The removable tail of a survey drone carries two fins, each loaded to about 60 N some 350 mm out, and 60 are needed a year. From the joint face and the axis of a 20 mm carbon tube that enters 130 mm deep: two 6 mm pins sit 30 mm to each side and 81 mm below; latch keepers (28 x 24 x 11 mm, with a 5 x 2 mm key across the underside, 4 mm aft) lie flush in both flanks, 29 mm below; a 30 x 12 mm plug is 30 mm below; and the fins' 14 and 8 mm tubes enter 120 and 208 mm aft, rising outward at 39.3° from a line 40 mm below, to fin roots 100 mm out, where each fin's servo lead passes a 12 mm hole 152 mm aft. The body is about 169 x 143 mm at the joint and ends 328 mm aft in an 88 mm round cap; a 7 mm antenna neck and a 12 mm switch go through the belly 152 and 190 mm aft, and cooling air must leave here.

So many sockets at odd angles inside one streamlined skin would otherwise mean a jig full of small bonded parts. I print the cone in PA12 as one piece and paint it.

The skin is 1.3 mm, and flares out into hollow fairings at the fin roots. The joint face is 3 mm, because it meets the body at every assembly. The fin tubes sit in sleeves with 2 mm walls. Those of the 14 mm tubes run deep into the cone, so the fins' bending enters over a length and not at the skin. A 2 mm web stands across the upper half of the cone at the main fin tubes. The sleeves of the 8 mm tubes are held only by the 1.3 mm end walls of the fairings, and these tubes just keep the fins from turning on the main ones. With a fin's load at mid-chord, 75 mm behind the main tube, 60 x 75 / 88 = 51 N acts in the plane of that wall, or 3.3 MPa on a 12 mm sleeve.

The 20 mm tube is held by two bosses, at the face and at its inner end. It cannot resist twist, so the pins do. With the fins loaded in opposite directions, 2 x 60 x 0.35 = 42 N m acts on pins 86 mm from the tube, or about 243 N each. Their 12 mm deep holes see 3.4 MPa on average. The body's frame loads the pins 2.4 mm outside the face, so the mouth of each hole sees more: 3.4 x (4 + 6 x 2.4 / 12), or about 18 MPa. Printed PA12 stands some 45 MPa.

Air enters through holes in the joint face and leaves by a scoop under the tail.

CAD program (build123d, mm):

```python
"""Tail cone, drawn in the aircraft's frame: x toward the left wing tip, y aft, z up. The joint is at y = 960, the 20 mm tube's axis at x = 0, z = 386."""

import math
from bisect import bisect
from functools import cache
from typing import NamedTuple
from build123d import *

LEFT, RIGHT = SIDES = 1, -1
UPPER, LOWER = FACES = 1, -1
BOND = 0.09  # epoxy line
JOINT_GAP = 0.2  # each side of a field joint
THICK_PLY = 4
PRINT_WALL, PRINT_WEB = 1.3, 2
ON_BASE = (Align.CENTER, Align.CENTER, Align.MIN)
HULL = [  # y, half width, keel, crown, height of the widest line, fullness above and below it
    (-548, 33, 308, 374, 341, 0.55, 0.55),
    (-500, 59, 290, 402, 346, 0.56, 0.58),
    (-420, 91, 271, 436, 355, 0.58, 0.66),
    (-300, 119, 259, 472, 372, 0.60, 0.76),
    (-150, 132, 255, 500, 395, 0.62, 0.84),
    (0, 135, 256, 514, 412, 0.64, 0.88),
    (200, 135, 258, 513, 414, 0.66, 0.88),
    (420, 130, 264, 491, 402, 0.66, 0.86),
    (650, 114, 270, 463, 380, 0.64, 0.78),
    (850, 95, 276, 438, 362, 0.62, 0.70),
    (1000, 80, 281, 418, 351, 0.60, 0.64),
    (1150, 63, 287, 398, 343, 0.58, 0.58),
    (1288, 44, 292, 380, 336, 0.55, 0.55),
]
HULL_DRAFT = 0.035  # slope of the outline where its left and right halves meet, at crown and keel
NOSE_Y = HULL[0][0]
END_Y, END_R, END_Z = HULL[-1][0], HULL[-1][1], HULL[-1][4]
TAIL_Y = 960  # the tail comes off here
TAIL_CAP_PLUG = 6
ROOT_WALL = 3
TUBE_BOSS = (2, 14)
SCOOP_Y, SCOOP = 1255, (22, 16, 75)  # air outlet under the tail: half width, depth, length
LINK_ANTENNA_Y, LINK_ANTENNA = 1112, (12, 14, 7)  # diameter, length, neck
ARMING_Y, ARMING = 1150, (12, 20, 16)  # under the tail, where a hand reaches it from behind all rotors: barrel, its length, bezel
TAIL_TUBE = (20, 18)
TAIL_TUBE_Z = 386
TAIL_TUBE_Y = (792, 1090)
TAIL_PINS, TAIL_PIN = ((30, 305), (-30, 305)), (6, 24)  # they keep the tail from turning on its tube
TAIL_AIR_HOLES = ((48, 345, 28), (-48, 345, 28), (40, 386, 22), (-40, 386, 22))  # x, z, diameter
TAIL_PLUG_Z, TAIL_LATCH_Z = 356, 357


class Surface(NamedTuple):
    """A straight-tapered flying surface: x along the span, y aft, z = 0 its chord plane."""
    lead: float  # leading edge at x = 0
    lead_sweep: float
    trail: float
    trail_sweep: float
    upper: tuple  # per cent of the chord, at 1, 4, 9, 16 ... per cent of it; straight from the last to the trailing edge
    lower: tuple
    hinge: float  # hinge line ahead of the trailing edge
    flap: tuple  # span of the control surface
    throw: float
    tip: tuple  # x, how far the leading edge has curved back there, the trailing edge forward, and both up
    axis_z: float  # height of the tubes inside it
    web: tuple  # x at which the spar ends; y of the thickest line beyond it, where a fin has its tip web
    pegs: tuple  # y of the pegs that locate the tip

    def le(self, x):
        return self.lead + x * math.tan(math.radians(self.lead_sweep))

    def te(self, x):
        return self.trail + x * math.tan(math.radians(self.trail_sweep))

    def slope(self, face):
        heights = self.upper if face == UPPER else self.lower
        return heights[-1] / (100 - len(heights) ** 2)


FIN_FOIL = (1.6, 3.0, 4.1, 5.0, 5.4, 5.4, 4.9, 3.8)
FIN = Surface(958, 12, 1269, 1.5, FIN_FOIL, FIN_FOIL, 70, (118, 542), 25,
              ((560, 0, 0, 0), (580, 14, 0, 0), (600, 36, 0, 0), (620, 65, 0, 0), (640, 105, 0, 0), (657, 158, 0, 0)), 0, (400, 1140), (1122, 1190))
FIN_Z = 346
FIN_DIHEDRAL = 39.3
FIN_ROOT = 100
TRAIL_EDGE = 0.8  # half the thickness of the trailing edge
FAIRING_TAIL = (7, 2.3, 1.6, 1.5, 1.5)  # how far the room inside a fairing ends short of its trailing edge, in wall thicknesses, row by row
FIN_FAIRING = [(100, 0, 0, 0, 0, 0), (88, 4, 1, 0.6, 12, 0), (70, 12, 3, 1.4, 40, 0), (25, 25, 6, 2, 110, 0)]
FIN_SPAR = (14, 12)
FIN_PIN = (8, 6)
FIN_SPAR_Y, FIN_PIN_Y, FIN_CABLE_Y, FIN_SPAR_FROM, FIN_PIN_FROM = 1080, 1168, 1112, 22, 60
CABLE_HOLE = 12
SMALL_PLUG = (30, 12, 14)
LATCH_LONG = 56
KEEPER_LONG = 28
LATCH_WIDE = 24
LATCH_DEEP = 11
LATCH_KEY = (5, 2)
KEY_X = JOINT_GAP + THICK_PLY + 0.1  # from the middle of the joint's gap to the key under the latch keeper


def sin(angle):
    return math.sin(math.radians(angle))


def cos(angle):
    return math.cos(math.radians(angle))


def atan(slope):
    return math.degrees(math.atan(slope))


def row_at(rows, at):
    """The row at any place, on smooth curves that pass through the given rows and never overshoot them."""
    rates = [[(v - u) / (b[0] - a[0]) for u, v in zip(a, b)] for a, b in zip(rows, rows[1:])]
    inner = [[2 * p * q / (p + q) if p * q > 0 else 0 for p, q in zip(a, b)] for a, b in zip(rates, rates[1:])]
    slopes = [[(3 * r - s) / 2 for r, s in zip(rates[0], inner[0])], *inner, [(3 * r - s) / 2 for r, s in zip(rates[-1], inner[-1])]]
    k = min(max(bisect([row[0] for row in rows], at) - 1, 0), len(rows) - 2)
    step = rows[k + 1][0] - rows[k][0]
    t = (at - rows[k][0]) / step
    return [(1 + 2 * t) * (1 - t) ** 2 * a + t * (1 - t) ** 2 * step * p + t * t * (3 - 2 * t) * b + t * t * (t - 1) * step * q
            for a, b, p, q in zip(rows[k], rows[k + 1], slopes[k], slopes[k + 1])]


def spaced(first, last, count):
    return [first + (last - first) * k / (count - 1) for k in range(count)]


def about(middle, size):
    return middle - size / 2, middle + size / 2


def handed(part, side):
    return part if side == LEFT else part.mirror(Plane.YZ)


def slab(x=(-3000, 3000), y=(-3000, 3000), z=(-3000, 3000)):
    """All that lies between the given limits."""
    return Solid.make_box(x[1] - x[0], y[1] - y[0], z[1] - z[0], Plane((x[0], y[0], z[0])))


def rod(d, start, end):
    way = Vector(end) - Vector(start)
    return Solid.make_cylinder(d / 2, way.length, Plane(start, z_dir=way))


def station(y):
    """The plane across the fuselage at y: a sketch's x is x, its y is z."""
    return Plane.XZ.offset(-y)


def hull_quarters(y, inset=0.0):
    """Control points (x, z) of the left half of the fuselage's section: crown to widest line, keel to widest line."""
    row, ahead = row_at(HULL, y), row_at(HULL, y + 1)
    _, half, keel, crown, mid, *fullness = row
    inward = [inset * math.hypot(1, b - a) for a, b in zip(row, ahead)]
    half -= inward[1]
    quarters = []
    for z, full in zip((crown - inward[3], keel + inward[2]), fullness):
        full += inset * (full - 0.55) * 2 / (half + abs(z - mid))  # keeps the wall even in the corners
        quarters.append([(0, z), (full * half, z - math.copysign(full * half * HULL_DRAFT, z - mid)), (half, mid + full * (z - mid)), (half, mid)])
    return quarters


def hull_x(y, z, inset=0.0):
    """Half the fuselage's width at that place."""
    upper, lower = hull_quarters(y, inset)
    points, low, high = upper if z > upper[-1][1] else lower, 0.0, 1.0
    for _ in range(30):
        t = (low + high) / 2
        x, height = (sum(math.comb(3, k) * t ** k * (1 - t) ** (3 - k) * p[i] for k, p in enumerate(points)) for i in (0, 1))
        low, high = (t, high) if (height > z) == (points is upper) else (low, t)
    return x


def keel(y):
    return row_at(HULL, y)[2]


def on_keel(y):
    """z upward, square to the keel."""
    return Location((0, y, keel(y)), (atan((keel(y + 1) - keel(y - 1)) / 2), 0, 0))


def quartered(quarters):
    with BuildSketch() as outline:
        with BuildLine():
            for side in SIDES:
                for points in quarters:
                    Bezier(*[(side * x, z) for x, z in points])
        make_face()
    return outline.sketch.face()


def hull_outline(y, inset=0.0):
    return quartered(hull_quarters(y, inset))


@cache
def hull(inset=0.0):
    with BuildPart() as body:
        loft([station(y) * hull_outline(y, inset) for y in spaced(NOSE_Y - 12, END_Y + 12, 61)])
    return body.part


def foil_side(s, face, le, te, grow=0.0, depth=None, short=0.0, gap=0.0, drop=0.0):
    """The curve and the straight of one face of an aerofoil, in (y, z). grow moves it outward; it ends short of the trailing edge."""
    heights, chord = s.upper if face == UPPER else s.lower, te - le
    points = [Vector(le, 0)]
    for k, height in enumerate(heights, 1):
        points.append(Vector(le + chord * k * k / 100, face * (TRAIL_EDGE + (depth or chord) * height / 100 + drop * (1 - 0.5 ** k))))
    wedge = (Vector(te, face * (TRAIL_EDGE + drop)) - points[-1]).normalized()
    ways = [Vector(0, face), *[(b - a).normalized() for a, b in zip(points, points[2:])], wedge]
    points = [p + Vector(-way.Y, way.X) * face * grow for p, way in zip(points, ways)]
    points[0] += Vector(0, face * gap)
    tangents = [Vector(0, 1.1 * points[1].Y), wedge * (chord * len(heights) / 50)]
    curve = Edge.make_spline(points, tangents, parameters=list(range(len(points))), scale=False)
    return curve, Edge.make_line(points[-1], points[-1] + wedge * ((te - short - points[-1].X) / wedge.X))


def foil(s, le, te, grow=0.0, depth=None, short=0.0, drop=0.0):
    upper, lower = (foil_side(s, face, le, te, grow, depth, short, drop=drop * (face == LOWER)) for face in FACES)
    return Face(Wire([*upper, Edge.make_line(upper[1] @ 1, lower[1] @ 1), *lower]))


def fairing(s, rows, inset=0.0):
    """The root of a surface, flaring into the fuselage."""
    sections = []
    le, te = s.le(rows[0][0]), s.te(rows[0][0])
    for k, (x, ahead, behind, swell, deeper, drop) in enumerate(rows):
        short, slant = inset * FAIRING_TAIL[k], inset * (k > 0) * 0.4  # walls that flare are thicker along the chord
        outline = foil(s, le - ahead + slant, te + behind, swell - inset, te - le + deeper, short, drop - slant * (drop > 0))
        sections.append(Plane.YZ.offset(x - inset * (k == 0)) * outline)
    with BuildPart() as body:
        loft(sections)
    return body.part


def blister(rows, x, z, inset=0.0):
    """A streamlined bulge along y, from rows of y, half width and depth; the room inside it runs out through its rear end."""
    with BuildPart() as body:
        for k in range(2 * len(rows) - 1):
            y, half, deep = row_at(rows, (rows[k // 2][0] + rows[(k + 1) // 2][0]) / 2)
            with BuildSketch(station(y + inset)), Locations((x, z)):
                Ellipse(half - inset, deep - inset)
        loft()
    return body.part


FIN_AT = Location((0, 0, FIN_Z), (0, -FIN_DIHEDRAL, 0))


def tail_latch_place():
    ahead, behind = (hull_x(TAIL_Y + d, TAIL_LATCH_Z) for d in (-LATCH_LONG, KEEPER_LONG))
    taper = atan((ahead - behind) / (LATCH_LONG + KEEPER_LONG))
    return Plane((hull_x(TAIL_Y, TAIL_LATCH_Z) - 0.4, TAIL_Y, TAIL_LATCH_Z), (sin(taper), -cos(taper), 0), (cos(taper), sin(taper), 0)).location


TAIL_LATCH_AT = tail_latch_place()


def keeper_block():
    """The printed stock round a latch keeper."""
    return slab((-KEEPER_LONG - PRINT_WEB, 2), about(0, LATCH_WIDE + 2 * PRINT_WEB), (-LATCH_DEEP - LATCH_KEY[1] - PRINT_WEB, 10))


def keeper_pocket(grow=BOND):
    """Room for a latch keeper and its key, open outward through the flank; x forward, z outward."""
    wide = about(0, LATCH_WIDE + 2 * grow)
    with BuildPart() as pocket:
        add(slab((-KEEPER_LONG - grow, 2), wide, (-LATCH_DEEP - grow, 10)))
        add(slab((-KEY_X - LATCH_KEY[0] - grow, -KEY_X + grow), wide, (-LATCH_DEEP - LATCH_KEY[1] - grow, 0)))
    return pocket.part


def scoop(inset=0.0):
    half, deep, long = SCOOP
    rows = [(SCOOP_Y - long * share, half * wide, deep * high) for share, wide, high in ((1, 0.3, 0.2), (0.7, 0.7, 0.6), (0.35, 0.95, 0.9), (0, 1, 1))]
    return blister([(y, wide, high + 8) for y, wide, high in rows], 0, keel(SCOOP_Y) + 8, inset)


def tail_joint_openings():
    """The plug, and the cooling air's way to the scoop."""
    with BuildSketch() as openings:
        with Locations((0, TAIL_PLUG_Z)):
            Rectangle(SMALL_PLUG[0] + 2 * BOND, SMALL_PLUG[1] + 2 * BOND)
        for x, z, d in TAIL_AIR_HOLES:
            with Locations((x, z)):
                Circle(d / 2)
    return openings.sketch


front = TAIL_Y + JOINT_GAP
seats = [(on_keel(LINK_ANTENNA_Y), LINK_ANTENNA[0], LINK_ANTENNA[2]), (on_keel(ARMING_Y), ARMING[2], ARMING[0])]  # the boss and its hole
tubes = [(FIN_SPAR[0], FIN_SPAR_FROM, FIN_SPAR_Y), (FIN_PIN[0], FIN_PIN_FROM, FIN_PIN_Y)]
inside = [
    *[FIN_AT * rod(d + 2 * PRINT_WEB, (start - FIN_SPAR_FROM, y, 0), (FIN_ROOT + 1, y, 0)) for d, start, y in tubes],
    TAIL_LATCH_AT * keeper_block()]
with BuildPart() as room:
    add(hull(PRINT_WALL))
    add([handed(FIN_AT * fairing(FIN, FIN_FAIRING, PRINT_WALL), side) for side in SIDES])
    add(slab(y=(front + ROOT_WALL, END_Y - TAIL_CAP_PLUG)), mode=Mode.INTERSECT)
    add([handed(feature, side) for feature in inside for side in SIDES], mode=Mode.SUBTRACT)
    add(slab(y=about(FIN_SPAR_Y, PRINT_WEB), z=(FIN_Z, 600)), mode=Mode.SUBTRACT)
    add([rod(2 * TAIL_PIN[0], (x, front, z), (x, front + TAIL_PIN[1] / 2 + PRINT_WEB, z)) for x, z in TAIL_PINS], mode=Mode.SUBTRACT)
    for first, last in ((front, front + TUBE_BOSS[1]), (TAIL_TUBE_Y[1] - TUBE_BOSS[1], TAIL_TUBE_Y[1] + PRINT_WEB)):
        add(rod(TAIL_TUBE[0] + 2 * TUBE_BOSS[0], (0, first, TAIL_TUBE_Z), (0, last, TAIL_TUBE_Z)), mode=Mode.SUBTRACT)
    for at, boss, _ in seats:
        with Locations(at):
            Cylinder(boss / 2, 2 * LINK_ANTENNA[2], mode=Mode.SUBTRACT)
with BuildPart() as cone:
    add(hull())
    add([handed(FIN_AT * fairing(FIN, FIN_FAIRING), side) for side in SIDES])
    add(slab(y=(front, END_Y)), mode=Mode.INTERSECT)
    add(scoop())
    for at, boss, _ in seats:
        with Locations(at * Pos(Z=-1)):
            Cylinder(boss / 2, PRINT_WEB, align=ON_BASE)
    add(room.part, mode=Mode.SUBTRACT)
    add(scoop(PRINT_WALL), mode=Mode.SUBTRACT)
    add(rod(2 * (END_R - ROOT_WALL), (0, END_Y - TAIL_CAP_PLUG - 1, END_Z), (0, END_Y + 1, END_Z)), mode=Mode.SUBTRACT)
    holes = [*[FIN_AT * rod(d + 2 * BOND, (start, y, 0), (FIN_ROOT + 1, y, 0)) for d, start, y in tubes],
             FIN_AT * rod(CABLE_HOLE, (FIN_ROOT - 5, FIN_CABLE_Y, 0), (FIN_ROOT + 1, FIN_CABLE_Y, 0)), TAIL_LATCH_AT * keeper_pocket()]
    add([handed(hole, side) for hole in holes for side in SIDES], mode=Mode.SUBTRACT)
    add([rod(TAIL_PIN[0] + BOND, (x, front, z), (x, front + TAIL_PIN[1] / 2, z)) for x, z in TAIL_PINS], mode=Mode.SUBTRACT)
    extrude(station(front) * tail_joint_openings(), ROOT_WALL + 1, dir=(0, 1, 0), mode=Mode.SUBTRACT)
    add(rod(TAIL_TUBE[0] + 2 * BOND, (0, front, TAIL_TUBE_Z), (0, TAIL_TUBE_Y[1], TAIL_TUBE_Z)), mode=Mode.SUBTRACT)
    for at, _, hole in seats:
        with Locations(at):
            Cylinder(hole / 2 + BOND, 3 * LINK_ANTENNA[2], mode=Mode.SUBTRACT)

result = cone.part
```
